- A straight cross member in the rear of an aircraft's centre wing. It pins both tail booms in place, and its ends keep the removable outer wings from twisting.
- Datum: centre line for y, wing leading edge for x, chord line for z. Its axis is at x = 268, z = 11.
- The wing's inside there reaches from z = −7 to 18.
- It passes the pod's walls, the ribs, and a square boom tube at y = ±496. All their holes are cut to suit, 0.2 to 0.25 mm over size.
- The outer wings meet the centre at y = ±514; each begins with a 3 mm rib. They slide on sideways.
- The main spar is 130 mm further forward.
- Loads: about 21 N up or down at each end in fast flight; 92 N backwards from each boom at launch.
- 100 a year.

What matters here is a straight, smooth bar that the outer wings find easily; the loads are small. Drawn 7075-T6 tube, 8 mm across with a 1 mm wall, is sawn to length. Both ends are then deburred and their outer edges broken by about 0.3 mm, which isn't drawn: a burr would catch in holes that leave only 0.1 mm all round. It needs no other work.

At 8 mm it leaves almost 3 mm of rib above its hole. A 12 mm tube on the same axis would leave under 1 mm, which would break out in thin wood. The launch pull of 92 N from a boom is shared by two cuts through 22 mm² of metal, about 2 MPa.

The tube is 1,048 mm long, so each end stands 10 mm out of the centre wing. It passes the outer wing's 3 mm rib and shows 7 mm beyond, enough to stay engaged if the panel isn't pushed fully home. With 0.25 mm of hole clearance at 130 mm from the main spar, the outer wing can twist by about 0.1°.

CAD program (CadQuery, mm):

```python
"""Rear spar."""

import cadquery as cq

SPAR_WALL = 1
REAR_SPAR_D = 8
JOINT_Y = 514


def round_tube(d, bore, long):
    return cq.Workplane("XY").circle(d / 2).circle(bore / 2).extrude(long)


def make_rear_spar():
    """Pins the boom stubs; its ends set the outer panels' incidence.

    Drawn along z from its left end: z = 0 here is y = -524 in the wing, and z runs to the right."""
    return round_tube(REAR_SPAR_D, REAR_SPAR_D - 2 * SPAR_WALL, 2 * (JOINT_Y + 10))


result = make_rear_spar()
```
